Please design the outer housing of a countertop batter-drawing machine, 2,000 a year. Datum: middle of the base, z from the table, mm.
- Steel floor: top z 4.5, 323 x 336 outside. Four ledges at x ±152, y ±158, z 48, with 3.4 holes, reached from below. Its rear panel (x -31 to 89, outer face y 173, top z 59.2) stays exposed.
- Two legs at x ±132, 8 x 80 between z 58.5 and 73. Their middles travel y -114.5 to 122; the housing stops them at the rear against 41 N. A rubber strip 0.5 thick, stuck under the deck along each leg slot's outer edge, covers most of the slot and bends aside for the leg. The steel floor has drains below.
- Griddle, 204 x 250, 1.3 kg: ring feet, bore 7.8, at x ±84, y -80 (z 39.8) and y 100 (z 41.3), on a loose 0.5 sheet. Its 56-wide tail reaches y 157, down to z 54. A hand lifts it out forwards.
- Its socket, 28 x 12 at y 142, rises to z 66. The sponge seal round it is 3 thick, with its free top at z 47; the housing squeezes it to z 46.

Spills must leave at the front. Keep 12 mm fingers out. Surfaces reach 90 °C.

The housing has to be a tray for spills and a cover for the drive at once, so I make it one moulding in flame-retardant PC-ABS. Walls are 2.5 mm, the outer ones with 1° of draft, and everything draws up or down. 90 °C is about this plastic's lasting limit, so that needs measuring.

The leg slots are 15 mm wide on top and 11.8 mm below. That stops a 12 mm finger and leaves at least 1.6 mm on each side of an 8 mm leg. They end at y 162, where a leg at 122 + 40 meets them. With nothing but flat deck round them, a spill there would run past the rubber strips into the drive and not out at the front. So each slot has a rim on the deck, 2 mm high and 1.5 mm thick, all round its upper edge. Its top at z 65 stays beside the legs' thin part, which reaches up to 73. A spill beside the well now runs into the well and out at the front, but one near the housing's outer edge can still run off over that edge. What drips straight into a slot can still pass the strip, and has the steel floor's drains below it.

The well is closed, and its floor falls 2 mm to a front dip 90 mm wide at the bottom and 170 at the deck. Spills leave there and a hand gets in. Four low cones centre the ring feet, and tubes under them carry the weight to the steel floor. A collar 4.5 mm high keeps liquid from the socket's hole. Four bosses reach down to the ledges for tapping screws.

The part in CadQuery (millimetres):

```python
"""Base shell."""

import math
import cadquery as cq

UP = (0, 0, 1)
DOWN = (0, 0, -1)
RIGHT = (1, 0, 0)
SIDES = (-1, 1)
CORNERS = [(i, j) for i in SIDES for j in SIDES]
DRAFT = 1
RIB_DRAFT = 0.6
PILOT_D = 2.4
BOSS_D = 7
BASE_W, BASE_L, BASE_R, FOOT_H, DECK = 330, 350, 7, 3, 63
SHELL_WALL, EDGE_R = 2.5, 3
DIP_TOP_W, DIP_W, DIP_Z, DIP_R = 170, 90, 39, 8
WELL_W, WELL_L, WELL_R = 210, 256, 8
WELL_DRAFT, WELL_FALL, WELL_REAR, WELL_KNEE = 8, 2, 119, 52  # a closed tray, whose floor falls to the dip
POCKET_W, POCKET_REAR, POCKET_Z, COLLAR_Z, COLLAR_WALL = 59, 157.7, 48.5, 53, 2  # behind the well, round the griddle's socket
GRIDDLE_FEET, PEDESTAL_D, CONE_D, CONE_H = [(i * 84, y) for i in SIDES for y in (-80, 100)], 12, 7, 2
LINER_T = 0.5
LEG_X, SLOT_W, SLOT_FRONT, SLOT_REAR = 132, 15, -156, 162
SLOT_THROAT, SLOT_X = 11.8, LEG_X + 0.25  # the slot narrows under the deck, to less than a finger's 12
SLOT_RIM_H, SLOT_RIM_T = 2, 1.5  # keeps what is spilt on the deck out of the slots
SHELL_BOSS_X, SHELL_BOSS_Y, LEDGE_Z = 152, 158, 48
CHASSIS_T = 1.5
FLOOR = FOOT_H + CHASSIS_T
PANEL_FROM = -28
PANEL_TO = 86
PANEL_TOP = 59.2
COUPLER_Y = 142
COUPLER_W = 28
COUPLER_L = 12
COUPLER_PLAY = 0.5
GUARD_R = 6


def facing(x, y, z, way=UP):
    """The plane through a point that looks along way."""
    return cq.Plane(origin=(x, y, z), xDir=RIGHT, normal=way)


def lean(height, draft):
    """How far a drafted wall leans over its height."""
    return height * math.tan(math.radians(draft))


def pad(plane, width, length, radius, height, draft=0):
    """A rectangle with round corners, extruded from a plane with draft."""
    outline = cq.Sketch().rect(width, length)
    if radius:
        outline = outline.vertices().fillet(radius).reset()
    return cq.Workplane(plane).placeSketch(outline).extrude(height, taper=draft)


def post(plane, d, height, draft=0):
    """A round boss on a plane, d across at its root."""
    return cq.Workplane(plane).circle(d / 2).extrude(height, taper=draft)


def dip(grow=0):
    """The dip in the front of the base, grown by a wall."""
    shift = grow * math.tan(math.atan2(DECK - DIP_Z, (DIP_TOP_W - DIP_W) / 2) / 2)
    half = [(DIP_W / 2 + shift, DIP_Z - grow), (DIP_TOP_W / 2 + shift, DECK - grow), (WELL_W / 2, DECK - grow), (WELL_W / 2, DECK + 5)]
    points = [(-x, z) for x, z in half[::-1]] + half
    section = (
        cq.Sketch()
        .polygon(points + points[:1])
        .vertices("<Y").fillet(DIP_R + grow).reset()
        .vertices(">>X[-2] or <<X[-2]").fillet(DIP_R - grow).reset()
    )
    return (
        cq.Workplane("XZ")
        .workplane(offset=WELL_L / 2 - WELL_R)
        .placeSketch(section)
        .extrude((BASE_L - WELL_L) / 2 + 2 * WELL_R)
    )


def well(grow=0):
    """The room in the well and in the pocket behind it, grown by a wall. What is spilt runs down its floor and out through the dip."""
    tray = pad(facing(0, 0, DECK, DOWN), WELL_W + 2 * grow, WELL_L + 2 * grow, WELL_R + grow, DECK - DIP_Z + grow + 1, WELL_DRAFT)
    profile = cq.Workplane("YZ").polyline([
        (-BASE_L / 2, DECK + 1), (-BASE_L / 2, DIP_Z), (WELL_R - WELL_L / 2, DIP_Z), (WELL_REAR, DIP_Z + WELL_FALL),
        (WELL_REAR + lean(WELL_KNEE - DIP_Z, 2), WELL_KNEE), (WELL_L / 2 + 2, DECK + 1),
    ]).close()
    if grow:
        profile = profile.offset2D(grow, "intersection")
    pocket = pad(facing(0, POCKET_REAR - POCKET_W / 2, DECK, DOWN), POCKET_W + 2 * grow, POCKET_W + 2 * grow, GUARD_R + 1.5 + grow, DECK - POCKET_Z + grow, DRAFT)
    return tray.intersect(profile.extrude(WELL_W, both=True)).union(pocket)


def well_floor(y=0):
    """The height of the well's falling floor at y."""
    front = WELL_R - WELL_L / 2
    slope = WELL_FALL / (WELL_REAR - front)
    return DIP_Z + slope * (y - front)


def shell_room(wall):
    """What lies further than wall inside the base shell."""
    return (
        pad(facing(0, 0, FOOT_H), BASE_W - 2 * wall, BASE_L - 2 * wall, BASE_R - wall, DECK - wall - FOOT_H, DRAFT)
        .cut(dip(wall))
        .cut(well(wall))
    )


hole = (COUPLER_W + 2 * COUPLER_PLAY, COUPLER_L + 2 * COUPLER_PLAY)
shell = (
    pad(facing(0, 0, FOOT_H), BASE_W, BASE_L, BASE_R, DECK - FOOT_H, DRAFT)
    .cut(dip())
    .edges()
    .filter(lambda e: e.Center().z > DIP_Z - 1 and (abs(e.Center().x) > BASE_W / 2 - BASE_R or abs(e.Center().y) > BASE_L / 2 - BASE_R))
    .fillet(EDGE_R)
    .cut(shell_room(SHELL_WALL))
    .cut(well())
)

for side in SIDES:  # the legs' slots, whose rear ends stop the legs, each inside a rim
    x, y, length, flare = side * SLOT_X, (SLOT_FRONT + SLOT_REAR) / 2, SLOT_REAR - SLOT_FRONT + SLOT_W - SLOT_THROAT, lean(SLOT_RIM_H, DRAFT)
    shell = (
        shell
        .union(pad(facing(x, y, DECK), SLOT_W + 2 * SLOT_RIM_T, length + 2 * SLOT_RIM_T, 2.2 + SLOT_RIM_T, SLOT_RIM_H, DRAFT))
        .cut(pad(facing(x, y, DECK + SLOT_RIM_H, DOWN), SLOT_W + 2 * flare, length + 2 * flare, 2.2 + flare, SLOT_RIM_H, DRAFT))
        .cut(pad(facing(x, y, DECK, DOWN), SLOT_W, length, 2.2, SHELL_WALL,
                 math.degrees(math.atan2(SLOT_W - SLOT_THROAT, 2 * SHELL_WALL))))
    )

for i, j in CORNERS:  # bosses that stand on the chassis
    x, y = i * SHELL_BOSS_X, j * SHELL_BOSS_Y
    shell = (
        shell
        .union(post(facing(x, y, DECK - SHELL_WALL, DOWN), BOSS_D, DECK - SHELL_WALL - LEDGE_Z, DRAFT))
        .cut(post(facing(x, y, LEDGE_Z), PILOT_D, DECK - SHELL_WALL - LEDGE_Z, RIB_DRAFT))
    )

for x, y in GRIDDLE_FEET:  # a cone for each of the griddle's feet, on a tube that stands on the chassis
    seat = well_floor(y)
    shell = (
        shell
        .union(post(facing(x, y, seat - LINER_T), CONE_D + 2 * lean(2 * LINER_T, 30), CONE_H + LINER_T, 30))
        .union(post(facing(x, y, DIP_Z, DOWN), PEDESTAL_D, DIP_Z - FLOOR, RIB_DRAFT))
        .cut(post(facing(x, y, FLOOR), PEDESTAL_D - 3.2, seat - 2 - FLOOR, RIB_DRAFT))
        .cut(post(facing(x, y, seat - 2), CONE_D - 2, CONE_H, 25))
    )

# A collar keeps spills from the hole round the griddle's socket
shell = (
    shell
    .union(pad(facing(0, COUPLER_Y, POCKET_Z), hole[0] + 2 * COLLAR_WALL, hole[1] + 2 * COLLAR_WALL, 2.5 + COLLAR_WALL, COLLAR_Z - POCKET_Z, DRAFT))
    .cut(pad(facing(0, COUPLER_Y, POCKET_Z - SHELL_WALL), *hole, 2.5, COLLAR_Z - POCKET_Z + SHELL_WALL, DRAFT))
)

# Notch for the chassis's rear panel
shell = shell.cut(
    pad(facing((PANEL_FROM + PANEL_TO) / 2, BASE_L / 2, FOOT_H), PANEL_TO - PANEL_FROM + 4 * CHASSIS_T + 4, 12, 0, PANEL_TOP + 0.5 - FOOT_H, DRAFT)
)

result = shell
```
